Two of these pins hinge a bronze link in a pipettor's hand linkage, one in the lever's fork and one in the rocker's, so 600 are needed a year. Both forks are 12.4 mm wide with a 4.4 mm gap and 4 mm holes, and the link between their cheeks is 4 mm thick, also with a 4 mm hole; a hard squeeze loads the joint with 212 N. Fixed walls stand 9 mm to each side of the fork's middle, one pin has to enter through a 6 mm hole in such a wall, and both must come out with hand tools when the instrument is serviced.

Service decides the form: the pin slides in by hand and is kept by a head at one end and an E-clip at the other. At 3.96 mm it has 0.04 mm of play in its holes.

The head is 5.5 mm wide, so it passes the 6 mm access hole, and only 1 mm thick. A groove of 3.2 mm diameter starts 0.2 mm beyond the fork's far face, so the clip does not pinch the fork. The pin ends 8.3 mm from the fork's middle, inside the 9 mm wall.

In double shear the pin carries 212 / (2 x 12.3) = 8.6 MPa, and the groove lies outside the loaded length.

17-4PH is harder than the bronze it turns in and is sold already aged, so the pin needs no heat treatment after turning. Shank, head and groove are all turned from bar.

The model, in FreeCAD:

```python
"""Link pin. Pushed in by hand and kept by an E-clip, so that lever and cover come off for service.
z = 0 is the head's underside, which lies on the fork's near face, 6.2 mm from the fork's middle."""

import FreeCAD as App
import Part
from FreeCAD import Vector

FORK_W = 12.4
LINK_PIN_L, CLIP_Z, CLIP_GROOVE = FORK_W + 2.1, FORK_W + 0.2, (3.2, 0.7)  # groove for DIN 6799


def turned(*corners):
    """A half section of (radius, z) corners, revolved."""
    points = [Vector(radius, 0, z) for radius, z in corners]
    face = Part.Face(Part.makePolygon(points + points[:1]))
    return face.revolve(Vector(0, 0, 0), Vector(0, 0, 1), 360)


r, root, land = 1.98, CLIP_GROOVE[0] / 2, CLIP_Z + CLIP_GROOVE[1]

result = turned((0, -1), (2.75, -1), (2.75, 0), (r, 0), (r, CLIP_Z), (root, CLIP_Z), (root, land), (r, land), (r, LINK_PIN_L - 0.3), (r - 0.3, LINK_PIN_L), (0, LINK_PIN_L))
Part.show(result)
```
